- Holds the spindle that turns a stir-fry pot, and joins it to its gearhead. Datum: the mounting face, with the pot in front.
- Mounting: the plates in front have a 76.3 mm hole and six M6 screws on a 94 mm circle, entering from the front.
- Shaft seal, 52 mm outside and 7 mm wide, from 18 to 11 mm in front of the datum. The shaft is 35 mm across there, and has a 48 mm flange that begins 23 mm in front.
- Two bearings, 62 mm outside and 16 mm wide, with a 28 mm spacer between, from 9 mm in front to 51 mm behind.
- Gearhead: face 71 mm behind, 73 mm pilot 3 mm long, four M6 screws on a 69.6 mm square.
- Loads: about 300 N along the axis in either direction and 150 N across it as the pot tilts, and 50 N m of reaction torque.
- Warm air, up to 300 a year.

Seal, bearings and gearhead must share one axis, so all their seats are bored in one chucking. Aluminium 6061-T6 cuts quickly and keeps weight off the tilting drum, and the loads are small: 50 N m on six screws at 47 mm radius is 50 / (6 × 0.047) = 177 N each.

The body is 112 mm across, with a 76 mm nose that centres it in the plates. The 62 mm bore runs from the rear to a shoulder behind the seal. That shoulder takes the pull toward the pot, and a circlip in a 65 mm groove behind the second bearing takes the push the other way. In front, a 3 mm lip keeps the seal in.

The M6 threads are 15 mm deep, two and a half diameters, as aluminium threads should be. Front and rear holes end 35 mm apart, so they can't meet.

The part in CadQuery (millimetres):

```python
"""Spindle housing. Seats for the seal and both bearings, and the gearhead's pilot. z points toward the pot, and the mounting face is z = -135"""

import cadquery as cq

SHELL_REAR = -135
SPINDLE_SEAL = (35, 52, 7)
BEARING_OD, BEARING_W, BEARING_FRONT, SPACER_LENGTH = 62, 16, -126, 28  # two 6206
BEARING_REAR = BEARING_FRONT - 2 * BEARING_W - SPACER_LENGTH
HOUSING_D, HOUSING_NOSE, HOUSING_FRONT, HOUSING_REAR, HOUSING_LIP, HOUSING_PCD = 112, 76, -114, -206, 3, 94
GEAR_PILOT = 73
GEAR_BOLTS = 69.6

HOUSING_OUTSIDE = [(HOUSING_NOSE / 2 - 1, HOUSING_FRONT), (HOUSING_NOSE / 2, HOUSING_FRONT - 1), (HOUSING_NOSE / 2, SHELL_REAR), (HOUSING_D / 2 - 1, SHELL_REAR), (HOUSING_D / 2, SHELL_REAR - 1),
                   (HOUSING_D / 2, HOUSING_REAR + 1), (HOUSING_D / 2 - 1, HOUSING_REAR)]
HOUSING_INSIDE = [(GEAR_PILOT / 2 + 0.5, HOUSING_REAR), (GEAR_PILOT / 2, HOUSING_REAR + 0.5), (GEAR_PILOT / 2, HOUSING_REAR + 4), (BEARING_OD / 2 + 1, HOUSING_REAR + 4), (BEARING_OD / 2, HOUSING_REAR + 5),
                  (BEARING_OD / 2, BEARING_FRONT), (SPINDLE_SEAL[1] / 2 + 0.5, BEARING_FRONT), (SPINDLE_SEAL[1] / 2, BEARING_FRONT + 1.5), (SPINDLE_SEAL[1] / 2, HOUSING_FRONT - HOUSING_LIP),
                  (20, HOUSING_FRONT - HOUSING_LIP), (20, HOUSING_FRONT)]
BORE_GROOVE, HOUSING_THREAD = (65, 2.15), 15  # DIN 472 62 x 2; depth of the M6 threads

groove = cq.Workplane("XY", origin=(0, 0, BEARING_REAR)).circle(BORE_GROOVE[0] / 2).extrude(-BORE_GROOVE[1])

housing = (
    cq.Workplane("XZ")
    .polyline(HOUSING_OUTSIDE + HOUSING_INSIDE)
    .close()
    .revolve(360, (0, 0), (0, 1))
    .cut(groove)
)

# Each thread is 6 wide, with its 5 mm core drilled 3 mm deeper
housing = (
    housing.copyWorkplane(cq.Workplane("XY", origin=(0, 0, SHELL_REAR)))
    .polarArray(HOUSING_PCD / 2, 0, 360, 6)
    .cboreHole(5, 6, HOUSING_THREAD, HOUSING_THREAD + 3)
)
housing = (
    housing.faces("<Z")
    .workplane(origin=(0, 0, HOUSING_REAR))
    .rarray(GEAR_BOLTS, GEAR_BOLTS, 2, 2)
    .cboreHole(5, 6, HOUSING_THREAD, HOUSING_THREAD + 3)
)

result = housing
```
